This body holds one wrist joint of a robot arm. Its side port sits on the forearm's end or on the output of the joint before; the next part of the arm hangs on this joint's own output, at the front. Datum: where the joint axis z, positive toward the cap, crosses the side port's axis x.

- Reducer, with the rotor on it: 74 mm body, 90 mm flange, its rear face at z = -44, twelve M3 on 84 mm. A seal 91.5 x 5 ends at z = -62.
- Stator: 70 mm, from z = -29 to -19, windings 5 mm beyond.
- Rear bearing 32 x 7 with flange 35 x 1.5, back face at z = -5. Brake on the same level: three M3 on 62 mm.
- Cap: four M3 on 82 mm, at ±42 and ±140 degrees from x.
- Port: an 82.9 mm ring enters 12 mm deep from x = 87.5, held by eight radial M4 and clocked by a 4 mm pin. A band on a 92 mm neck covers them; neighbours are 96 mm across.
- The motor's plug, 15.5 x 5.3, must pass into the port.
- Peak torque 107 N m.
- 180 a year; no tool above EUR 4,000.

A barrel and a side port that open into each other suit a casting with a core. At 180 a year a die-casting tool breaks the limit, so the body is sand cast in A356 and machined from three sides: front, deck and port. The radial holes are drilled round the port.

The barrel is 96 mm across, to match its neighbours. The seal's bore leaves a 2.25 mm wall behind its lead-in, which carries no torque, because the reducer is screwed in further back. At 107 N m each of its twelve screws takes 107 / (12 x 0.042) = 212 N.

A 90.2 mm bore guides the reducer's flange before the rotor enters the stator. A 7 mm deck across the back holds the bearing and the threads for brake and cap.

The port's wall is 4 mm. Its mouth is bored to 83 mm and turned down to 92 mm outside for the band. A cored window of 19 x 8 mm passes the motor's plug. Behind the port the rim is level, and it rises in an arc over the port, so the opened joint is easy to reach.

The part in CadQuery (millimetres):

```python
"""Wrist housing."""

import math
import cadquery as cq

PITCH = {3: 0.5, 4: 0.7, 5: 0.8, 6: 1.0, 8: 1.25}
TAP_DRILL = {3: 2.5, 4: 3.3, 5: 4.2, 6: 5.0, 8: 6.8}
CLEARANCE = {3: 3.4, 4: 4.5, 5: 5.5, 6: 6.6, 8: 9.0}
SUNK_HEAD = 2.24  # ISO 10642, times the thread
SUNK_BY = 0.4  # a countersunk head lies this far under a round skin
LEAD_IN = 0.5
BAND_T, FIT, BOND = 2, 0.04, 0.1
DECK_T = 7
REAR_BEARING, BEARING_FLANGE, FLANGE_RECESS = (20, 32, 7), (35, 1.5), 36.5  # F6804, held both ways: it takes the wave generator's thrust
SEAL_W = 5
GUIDE_PLAY = 0.2  # the reducer's flange runs in this bore before the rotor's magnets reach the stator
CLOCK_PIN = (4, 10)
CLOCK_SLOT = 6
BRAKE_ANGLES = (0, 120, 240)

d, front, port, neck, bore, wall, deck, blend = 96, 62, 87.5, 12, 83, 4, -5, 12
cap_from, cap_arc, cap_r, cap_angles = -10, 70, 41, (42, 140)
coupling_n, coupling_m = 8, 4
gear_d, gear_t, gear_pcd, gear_n, gear_m, gear_l = 90, 7, 84, 12, 3, 12
gear_body, pilot_play, gear_depth, gear_out = 74, FIT, 11, 18
motor_d, winding = 70, 5
brake_pcd = 62
window = (19, 8)

r, port_r, neck_r = d / 2, d / 2 - 0.5, d / 2 - BAND_T
seat = gear_out - front  # the reducer's flange seats here
gear_end = seat + gear_depth
pilot_d, stator_seat = gear_body + pilot_play, motor_d + BOND
stack_top = deck - DECK_T - 2 - winding
lip_d = gear_d + 1.5
lead_z = deck - DECK_T - 0.5 - window[1] / 2
coupling = [360 / coupling_n * (k + 0.5) for k in range(coupling_n)]
cap_screws = [s * a for a in cap_angles for s in (1, -1)]


def polar(r, angle):
    return r * math.cos(math.radians(angle)), r * math.sin(math.radians(angle))


def block(x, y, z):
    return cq.Workplane("XY").box(x[1] - x[0], y[1] - y[0], z[1] - z[0], centered=False).translate((x[0], y[0], z[0]))


def drill_depth(m, depth):
    return depth + 2.5 * PITCH[m]


def tapped(body, points, z, m, depth, way=-1):
    """Tapped holes that start at z and go down, or up with way=1."""
    for diameter, length in ((m, depth), (TAP_DRILL[m], drill_depth(m, depth))):
        holes = cq.Workplane("XY", origin=(0, 0, z)).pushPoints(points).circle(diameter / 2).extrude(way * length)
        body = body.cut(holes)
    return body


# Barrel and side port, blended in the crook
barrel = (
    cq.Workplane("XY", origin=(0, 0, -front))
    .circle(r)
    .extrude(front + 1)
    .rotate((0, 0, 0), (0, 0, 1), 180)
)
body = (
    barrel.union(cq.Workplane("YZ").circle(port_r).extrude(port))
    .edges()
    .filter(lambda e: e.geomType() not in ("LINE", "CIRCLE") and e.Center().z < deck)
    .fillet(blend)
)

# The side view of all that lies above the housing's rim: level behind, rising in an arc over the port
centre_z = deck + cap_arc
diagonal = cap_arc * math.sqrt(0.5)
above_rim = (
    cq.Workplane("XZ")
    .moveTo(cap_from, deck)
    .threePointArc((cap_from + diagonal, centre_z - diagonal), (cap_from + cap_arc, centre_z))
    .lineTo(cap_from + cap_arc, centre_z + 20)
    .lineTo(-d, centre_z + 20)
    .lineTo(-d, deck)
    .close()
    .extrude(d, both=True)
)
body = body.cut(above_rim)

# The cored room between the barrel and the port's mouth, through which the cables pass
inner, ledge, shoulder = port_r - wall, bore / 2 - 2.5, port - neck - 4
port_room = (
    cq.Workplane("XZ")
    .polyline([
        (-r, 0), (-r, inner), (shoulder - inner + ledge, inner),
        (shoulder, ledge), (port + 1, ledge), (port + 1, 0),
    ])
    .close()
    .revolve(360, (0, 0), (1, 0))
    .cut(cq.Workplane("XY", origin=(0, 0, -d)).circle((d - 3) / 2).extrude(d + deck))
    .cut(block((-d, r / 2), (-d, d), (-d, deck)))
    .cut(block((-d, cap_from), (-d, d), (-d, d)))
)
body = body.cut(port_room)

# Seal on its shoulder, guide for the reducer's flange, its pilot, stator, winding room, rear bearing: (radius, z) from the front face in
guide, bearing_seat, recess = (gear_d + GUIDE_PLAY) / 2, REAR_BEARING[1] / 2, FLANGE_RECESS / 2
flange_z = deck - BEARING_FLANGE[1]
housing_bores = (
    cq.Workplane("XZ")
    .polyline([
        (0, -front),
        (lip_d / 2 + LEAD_IN, -front),
        (lip_d / 2, LEAD_IN - front),
        (lip_d / 2, SEAL_W - front),
        (guide, SEAL_W - front),
        (guide, seat),
        (pilot_d / 2 + LEAD_IN, seat),
        (pilot_d / 2, seat + LEAD_IN),
        (pilot_d / 2, gear_end + 1),
        (stator_seat / 2 + LEAD_IN, gear_end + 1),
        (stator_seat / 2, gear_end + 1 + LEAD_IN),
        (stator_seat / 2, stack_top),
        (motor_d / 2 - 2, stack_top),
        (motor_d / 2 - 2, deck - DECK_T),
        (bearing_seat, deck - DECK_T),
        (bearing_seat, flange_z - 0.3),
        (bearing_seat + 0.3, flange_z),
        (recess, flange_z),
        (recess, deck),
        (0, deck),
    ])
    .close()
    .revolve(360, (0, 0), (0, 1))
)
body = body.cut(housing_bores)

# The mouth of the port: the band's neck, the bore for a flange or spigot, the screw holes and the dowel's slot
band_neck = cq.Workplane("YZ", origin=(port - neck, 0, 0)).circle(r + 0.2).circle(neck_r).extrude(neck + 1)
port_bore = (
    cq.Workplane("XZ", origin=(port, 0, 0))
    .polyline([
        (-neck, 0), (-neck, bore / 2), (-LEAD_IN, bore / 2),
        (LEAD_IN, bore / 2 + 2 * LEAD_IN), (LEAD_IN, 0),
    ])
    .close()
    .revolve(360, (0, 0), (1, 0))
)
body = body.cut(band_neck).cut(port_bore)

# For ISO 10642 heads, which lie SUNK_BY under the neck
shank = CLEARANCE[coupling_m] / 2
mouth = SUNK_HEAD * coupling_m / 2 + SUNK_BY + 0.3
screw_depth = neck_r - bore / 2 + 1
countersunk = (
    cq.Workplane("XZ", origin=(port - neck / 2, 0, neck_r))
    .polyline([
        (0, 0.3), (mouth, 0.3), (shank, 0.3 - (mouth - shank)),
        (shank, -screw_depth), (0, -screw_depth),
    ])
    .close()
    .revolve(360, (0, 0), (0, 1))
)
for angle in coupling:
    body = body.cut(countersunk.rotate((0, 0, 0), (1, 0, 0), angle))

half = (CLOCK_PIN[0] + FIT) / 2
body = body.cut(block((port - CLOCK_SLOT, port + 1), (-half, half), (bore / 2 - 1, r)))

# From the winding room into the port. It passes the motor's leads with their plug on.
lead_window = (
    cq.Workplane("YZ", origin=(motor_d / 2 - 6, 0, lead_z))
    .rect(*window)
    .extrude(r - motor_d / 2 + 6)
    .edges("|X")
    .fillet(3)
)
body = body.cut(lead_window)

# Tapped holes: reducer, brake, cap
gear_points = [polar(gear_pcd / 2, 360 / gear_n * (k + 0.5)) for k in range(gear_n)]
body = tapped(body, gear_points, seat, gear_m, gear_l - gear_t + 2 * PITCH[gear_m], way=1)
body = tapped(body, [polar(brake_pcd / 2, a) for a in BRAKE_ANGLES], deck, 3, DECK_T + 1)
body = tapped(body, [polar(cap_r, a) for a in cap_screws], deck, 3, DECK_T + 0.5)

result = body
```
